Where the raised top of our radio cabinet begins, the shell's cut front edge shows its layers. Design the strip that covers it.

Heights are from the table, depths from the front datum. The shell is 6 mm thick. Its top lies between heights 266 and 272 and starts at depth 123. At each end it turns down on a 33.5 mm outer radius, centred 188.2 mm from the middle and at height 238.5. Below height 259 the shell carries on forwards, so your strip ends there.

Two solid corner pieces stand inside the shell, with flat tops at height 259. They reach from 144 mm off the middle out to the shell, and back to depth 142. Between them is a dial frame with its top at 258.4, which must not carry anything.

People will drag the 9.4 kg set forwards by this edge, with about 46 N. It is in plain view in a living room. Yearly need: 5,000.

The strip has two jobs, so it gets two parts in one section: a face that hides the layers and a tongue that holds it. I rout both from one planed walnut strip, laid face down, with the grain along its length. It is lacquered with the cabinet.

The face is 4 mm thick and 13 mm high, from 259 to 272. It follows the shell's outside round both corners, so it ends flush with the shell and is about 429 mm long.

The tongue is 7 mm high and 19 mm deep. It fills the space between the corner pieces' tops and the underside of the shell, and runs back as far as the corner pieces do. Over the dial frame it spans freely, 0.6 mm clear.

Glue under the flat part of the shell alone covers about 376 × 19 = 7,100 mm². A 46 N pull loads it to less than 0.01 MPa, so no screws or pins are needed in a visible face.

The model, in FreeCAD:

```python
"""Lip. Its tongue is housed between the shoulders and the shell."""

from math import radians, tan
import FreeCAD as App
import Part
from FreeCAD import Vector

WIDTH = 454
HEIGHT = 272
FOOT_H = 3
WALL, CORNER_R, LEAN = 6, 33.5, 1.5
LOW_X, LOW_Z, HIGH_Z = WIDTH / 2 - CORNER_R, FOOT_H + CORNER_R, HEIGHT - CORNER_R
HIGH_X = LOW_X - (HIGH_Z - LOW_Z) * tan(radians(LEAN))
SHOULDER_Z = 259
LIP_Y = 119
TOP_Y = LIP_Y + 4
LIP_BACK = 142


def outline(y, inset=0):
    """The cabinet seen from the front."""
    corners = [(-LOW_X, LOW_Z), (LOW_X, LOW_Z), (HIGH_X, HIGH_Z), (-HIGH_X, HIGH_Z)]
    points = [Vector(x, y, z) for x, z in corners]
    face = Part.Face(Part.makePolygon(points + points[:1]))
    return face.makeOffset2D(CORNER_R - inset)


above_shoulder = Part.makeBox(
    WIDTH, WIDTH, HEIGHT, Vector(-WIDTH / 2, -WIDTH / 2, SHOULDER_Z)
)

lip = (
    outline(LIP_Y).extrude(Vector(0, TOP_Y - LIP_Y, 0))
    .fuse(outline(TOP_Y, WALL).extrude(Vector(0, LIP_BACK - TOP_Y, 0)))
    .common(above_shoulder)
    .removeSplitter()
)

result = lip
Part.show(result)
```
